Between a quadcopter's motor and the two clamps that grip its 20 mm arm tube lies this flat seat. With the motor's axis as the datum and x outward along the arm, the clamps' M3 screws come up from below at (±27, ±13.1); the motor's 40 mm foot takes four M3 screws on a 25 mm circle, at 45° to the arm, and its shaft stands 0.5 mm out of the foot. Three leads, 8 mm wide side by side, leave the tube's outer end, turn up about 36 mm from the axis and run back in to the winding just above the seat; the motor pulls up with 30 N and twists with up to 0.7 N·m, and 1,600 seats are needed a year.

A flat piece with holes suits routing, and 2 mm phenolic laminate is light and strong enough. Half the thrust bends the plate between a clamp and the nearest motor screws, 18 mm apart: 15 × 18 = 270 N·mm. About 34 mm of width is left between the holes there, so the stress is near 12 MPa.

The plate is 65 mm long. It is 41 mm wide under the motor's foot and 35 mm at the clamps, where less is needed. The clamp holes are 4.2 mm, for press nuts, as laminate this thin can't be tapped. The motor's holes are 3.2 mm, for screws from below into its foot.

A 10 mm hole in the middle clears the shaft's end. A notch 12 mm wide and 11 mm deep in the outer end lets the leads turn up and pass inward with 2 mm to spare on each side.

CAD program (OpenSCAD, mm):

```openscad
// Motor plate.

$fn = 96;

PLATE = 2;
CLEAR_M3 = 3.2;
NUT_HOLE = 4.2;
CLAMP_PITCH = 54;
MOUNT_L = 64;
CLAMP_SCREWS = 26.2;
MOUNT_W = 34;
MOTOR_PLATE_W = 41;
LEAD_NOTCH = [12, 11];
MOTOR_PCD = 25;

eps = 0.01;
end = MOUNT_L / 2 + 0.5;

function unit(v) = v / norm(v);
function xy(p) = [p[0], p[1]];
function backwards(points) = [for (k = [len(points) - 1 : -1 : 0]) points[k]];

// A closed outline from its half on the +x side.
function both_halves(half) =
    concat(half, [for (p = backwards(half)) [-p[0], p[1], p[2]]]);

// The arc of radius r that rounds a corner between its two neighbours.
function rounded(before, corner, after, r, steps = 24) =
    let (
        back = unit(before - corner),
        on = unit(after - corner),
        half = acos(back * on) / 2,
        centre = corner + unit(back + on) * r / sin(half),
        first = corner + back * r / tan(half) - centre,
        start = atan2(first[1], first[0]),
        sweep = -sign(cross(back, on)) * (180 - 2 * half)
    )
    [for (i = [0 : steps])
        let (a = start + sweep * i / steps)
        centre + r * [cos(a), sin(a)]];

// A face through the corners [x, y, radius], each rounded.
module outline(points) {
    n = len(points);
    polygon([
        for (k = [0 : n - 1])
            for (p = rounded(xy(points[(k + n - 1) % n]), xy(points[k]),
                             xy(points[(k + 1) % n]), points[k][2]))
                p
    ]);
}

module four(point) {
    for (sy = [1, -1], sx = [1, -1])
        translate([sx * point[0], sy * point[1]])
            children();
}

module plan() {
    side = [
        [end, MOUNT_W / 2 + 0.5, 3],
        [19, MOUNT_W / 2 + 0.5, 8],
        [10, MOTOR_PLATE_W / 2, 12]
    ];

    difference() {
        outline(both_halves(concat(
            [for (p = backwards(side)) [p[0], -p[1], p[2]]], side)));

        // the phase leads turn up here
        translate([end, 0])
            offset(r = 3)
                square([2 * LEAD_NOTCH[1] - 6, LEAD_NOTCH[0] - 6], center = true);

        four([CLAMP_PITCH / 2, CLAMP_SCREWS / 2])
            circle(d = NUT_HOLE);

        for (k = [0 : 3])
            rotate(45 + 90 * k)
                translate([MOTOR_PCD / 2, 0])
                    circle(d = CLEAR_M3);

        circle(r = 5);
    }
}

linear_extrude(height = PLATE)
    plan();
```
